At the rear of a cutter's chain loop two wheels turn on a fixed axle, which is moved along the tool to tension the chain. From the middle plane, their sealed bearings, 30 × 55 × 34 mm, begin at ±41 mm; loose sleeves fill the space from the bearings to two 12 mm plates at ±88 mm, whose slots are 30.5 mm wide. Outside each of them lies a side plate, whose slot is only 17.5 mm wide. Through it an M16 bolt of class 12.9 from each side clamps everything together, and its tip reaches in to 69 mm from the middle. If the chain jams, each wheel pulls with 13 kN. It is dusty there, and 40 axles are made a year.

The axle stands still and carries bending and the bolts' pull. From the middle of a bearing to the middle of its plate are 36 mm, so 13 kN gives 468 N m, or 177 MPa in a 30 mm section. A fully tightened bolt adds a pull of up to 140 kN. This tells most at the foot of the tapped hole, 65.5 mm from the middle, where 506 mm² of steel are left round it: 277 MPa, and with 152 MPa from the bending there, 429 MPa. Tempered 42CrMo4 yields at 650 MPa or more, and bears that without further hardening. It is turned from bar, and the bearing seats are ground.

A collar of 38 mm diameter, 82 mm long, sets the two bearings apart and gives their inner rings a shoulder. The ends are 29.95 mm, so they slide through bearings and slots. They stop at 99.5 mm, half a millimetre inside the plates' outer faces; otherwise the bolts would pull up on the axle's ends and leave plates and bearings loose. Each end is tapped M16 to a depth of 34 mm for the 30.5 mm of bolt that enters.

CAD program (CadQuery, mm):

```python
"""Return axle, along Z from one end at z = 0; the middle plane is at z = 99.5."""

import cadquery as cq

LEAD = 0.8  # lead-in chamfer of bores, spigots and shaft ends
NECK_Y = 88
NECK_T = 12
NECK_OUT = NECK_Y + NECK_T
WHEEL_BEARING = (30, 55, 34)
WHEEL_Y = 38
WHEEL_LIP = 3
AXLE_D = WHEEL_BEARING[0]
AXLE_COLLAR = 38
AXLE_TAP = 34


def length_of(steps):
    return sum(length for _, length in steps)


WHEEL_BEARING_Y = WHEEL_Y + WHEEL_LIP
AXLE_END = (AXLE_D - 0.05, NECK_OUT - 0.5 - WHEEL_BEARING_Y)
RETURN_AXLE = [AXLE_END, (AXLE_COLLAR, 2 * WHEEL_BEARING_Y), AXLE_END]

collar = (
    cq.Workplane("XY", origin=(0, 0, AXLE_END[1]))
    .circle(AXLE_COLLAR / 2)
    .extrude(2 * WHEEL_BEARING_Y)
    .edges("%CIRCLE")
    .chamfer(LEAD)
)

axle = (
    cq.Workplane("XY")
    .circle(AXLE_END[0] / 2)
    .extrude(length_of(RETURN_AXLE))
    .edges("%CIRCLE")
    .chamfer(LEAD)
    .union(collar)
    .faces("<Z")
    .workplane()
    .hole(16, AXLE_TAP)
    .faces(">Z")
    .workplane()
    .hole(16, AXLE_TAP)
)

result = axle
```
